On the air side of a vacuum flange, this pipe links a thin water tube to a compression union. The union must lean away from the hole's axis so that a spanner can reach the flange bolts.

Measured from the flange's rear face:
- a 6.4 mm socket goes 6 mm into the flange and receives the pipe
- a 4 mm water tube comes through on the same axis and ends 3 mm short of the rear face, inside the pipe
- the pipe's far end lies 60 to 75 mm behind the face and 7 to 10 mm to one side of the socket's axis
- the union suits 6.35 mm tube and needs 15.2 mm of straight pipe

Water is at 4 bar and 30 l/h, and the bake is at 250 °C, drained. The year's need is 120.

The union fixes the outside at 6.35 mm, so I use standard 316L tube with a 1.2 mm wall. That wall leaves a 3.95 mm bore, and a 4.1 mm seat drilled 3 mm deep in the front end just cleans it up to locate the water tube.

A single 9 degree bend gives the offset. Its radius is 19 mm, three diameters, which suits an ordinary bending tool. A 19 mm straight comes first, so the bend starts 13 mm clear of the flange. The 52 mm straight after it gives 19 × (1 - cos 9°) + 52 × sin 9° = 8.4 mm of offset, ends 67 mm behind the flange, and leaves ample length for the union's 15.2 mm grip.

CAD program (CadQuery, mm):

```python
"""Water pipe. z = 0 is its front end, 6 mm inside the flange's rear face; the pipe runs back toward -z."""

import math

import cadquery as cq

LEG_HOLE = 4.1
PIPE_D, PIPE_BEND, PIPE_END = 6.35, 9, 52
PIPE_WALL = 1.2
PIPE_STRAIGHT = 19
PIPE_BEND_R = 19
PIPE_LAP = 3


def pipe_path():
    a = math.radians(PIPE_BEND)
    bend = (PIPE_BEND_R * (1 - math.cos(a)), -PIPE_STRAIGHT - PIPE_BEND_R * math.sin(a))
    mid = (
        PIPE_BEND_R * (1 - math.cos(a / 2)),
        -PIPE_STRAIGHT - PIPE_BEND_R * math.sin(a / 2),
    )
    end = (bend[0] + PIPE_END * math.sin(a), bend[1] - PIPE_END * math.cos(a))
    return (
        cq.Workplane("XZ")
        .moveTo(0, 0)
        .lineTo(0, -PIPE_STRAIGHT)
        .threePointArc(mid, bend)
        .lineTo(*end)
    )


bent = (
    cq.Workplane("XY")
    .circle(PIPE_D / 2)
    .circle(PIPE_D / 2 - PIPE_WALL)
    .sweep(pipe_path())
)
pipe = bent.faces(">Z").workplane(origin=(0, 0, 0)).hole(LEG_HOLE, PIPE_LAP)

result = pipe
```
